On top of a wax dispenser's arm, laboratory staff turn a knob with waxy fingers to set the flow, over two turns that also raise and lower it by 1 mm each way from the middle. It fits a steel stem of 5.95 mm, at up to 75 °C, which ends 12.5 mm above the arm's cover at mid-setting and has a flat on its rear side, 2.5 mm from the axis and 7.5 mm long from the end. Turning takes about 40 N mm by estimate; a fixed screw head 9 mm behind the axis stands 1.4 mm above the cover and must not be touched, and 2,000 knobs are needed a year.

With a 24 mm knob the 40 N mm becomes 40 / 12 = 3.3 N at the rim, light enough for two fingers. Sixteen flutes, 0.8 mm deep, give waxy fingers a hold.

At 2,000 a year a small mould is worthwhile, and PC-ABS stands the stem's 75 °C. The underside is hollowed to a ring, leaving a 2.5 mm top, a rim of about 3 mm and a slim hub, thin enough not to sink as they cool. The outside leans 2 degrees to leave the mould.

A moulded bore needs draft and would let the knob wobble. It is therefore moulded undersize, then drilled to 6 mm, 9.6 mm deep. A rib joins hub and rim at the rear, giving an M3 set screw about 8 mm of plastic to thread into before it meets the flat.

The lower edge is 3 mm above the cover at mid-setting and 2 mm at the lowest, still 0.6 mm over the screw head.

The part in CadQuery (millimetres):

```python
"""Metering knob. Z is the stem's axis, and z = 0 the knob's lower edge, 3 mm above the arm's cover at mid-setting; the rear faces -Y."""

import cadquery as cq

THIN_WALL = 2.5
DRAFT = 0.5  # degrees that the sides of the set screw's rib lean by
KNOB = (24, 14)
STEM_D = 6
STEM_SEAT = 9.6
KNOB_SCREW_Z = 5


def facing_down(at):
    """A workplane at a point, looking down."""
    return cq.Workplane(cq.Plane(origin=at, xDir=(1, 0, 0), normal=(0, 0, -1)))


def knob_form():
    grips = (
        facing_down((0, 0, KNOB[1]))
        .polarArray(KNOB[0] / 2 + 0.7, 0, 360, 16)
        .circle(4 / 2)
        .extrude(KNOB[1], taper=2)
    )
    return (
        cq.Workplane("XY")
        .circle(KNOB[0] / 2)
        .extrude(KNOB[1], taper=2)
        .faces(">Z")
        .edges()
        .fillet(1.5)
        .cut(grips)
    )


drilled = True

part = knob_form()

hollow = (
    cq.Workplane("XZ")
    .polyline([(10.5 / 2, 0), (18 / 2, 0), (17.4 / 2, 11.5), (11 / 2, 11.5)])
    .close()
    .revolve(360, (0, 0), (0, 1))
)
part = part.cut(hollow)

# takes the set screw
boss = facing_down((0, -7, 11.5)).rect(5.4, 5.5).extrude(11.5, taper=DRAFT)
part = part.union(boss)

bore = cq.Workplane("XY").circle((STEM_D - 0.4) / 2).extrude(KNOB[1] - THIN_WALL, taper=1)
part = part.cut(bore)

if drilled:
    part = part.cut(cq.Workplane("XY").circle(STEM_D / 2).extrude(STEM_SEAT))
    part = part.cut(
        cq.Workplane("XZ", origin=(0, 0, KNOB_SCREW_Z)).circle(3 / 2).extrude(KNOB[0])
    )

result = part
```
